Seven of these contacts sit in the moulded plastic socket for a motor's sensor supply and data: 140,000 a year. Heights are from the socket's underside.

- Plug side: 0.6 mm round contact, inside a shroud whose rim is at 8 mm. The tip must stay below the rim.
- Plastic floor, moulded round the contact: 0 to 3.2 mm.
- Inside the motor: thin leads are soldered to five of the seven below the underside, under heat-shrink sleeving.
- Neighbours in the same row stand 1.7 mm away, centre to centre.
- 5 V and up to 0.1 A, including low-level data, so the contact surface must not tarnish.
- The plug pushes and pulls along the contact when it's mated and removed.

At 140,000 a year I want no turning and no waste, so the pin is cold-headed from C260 wire. Both ends are extruded down to 0.6 mm, and the piece left between them is a collar. Gold plating keeps the low-level contacts clean.

The collar is 0.94 mm across and 0.5 mm thick, centred in the 3.2 mm floor with 1.35 mm of plastic on each side. A plain 0.6 mm pin would rely on friction alone; the collar's two faces take the plug's push and pull. Collars in the same row still have 0.76 mm of plastic between them.

The tip is at 7.5 mm, 0.5 mm below the rim, and tapers to half its diameter. That leaves 4.3 mm of pin above the floor for the plug. Below, a 2.3 mm tail is enough to solder a lead to.

The part in CadQuery (millimetres):

```python
"""Signal pin."""

import cadquery as cq

SIGNAL_TOP = 8
SIGNAL_FLOOR = 3.2
SIGNAL_PIN_D = 0.6
SIGNAL_TAIL = 2.3
COLLAR_T = 0.5


def pin_tip(d, tip):
    return [(d / 2, tip - d / 2), (d / 4, tip), (0, tip)]


COLLAR_R = SIGNAL_PIN_D / 2 + 0.17
COLLAR_FOOT = (SIGNAL_FLOOR - COLLAR_T) / 2
SIGNAL_PIN = [(0, -SIGNAL_TAIL), (SIGNAL_PIN_D / 2, -SIGNAL_TAIL), (SIGNAL_PIN_D / 2, COLLAR_FOOT), (COLLAR_R, COLLAR_FOOT), (COLLAR_R, COLLAR_FOOT + COLLAR_T),
              (SIGNAL_PIN_D / 2, COLLAR_FOOT + COLLAR_T), *pin_tip(SIGNAL_PIN_D, SIGNAL_TOP - 0.5)]

result = cq.Workplane("XZ").polyline(SIGNAL_PIN).close().revolve(360, (0, 0), (0, 1))
```
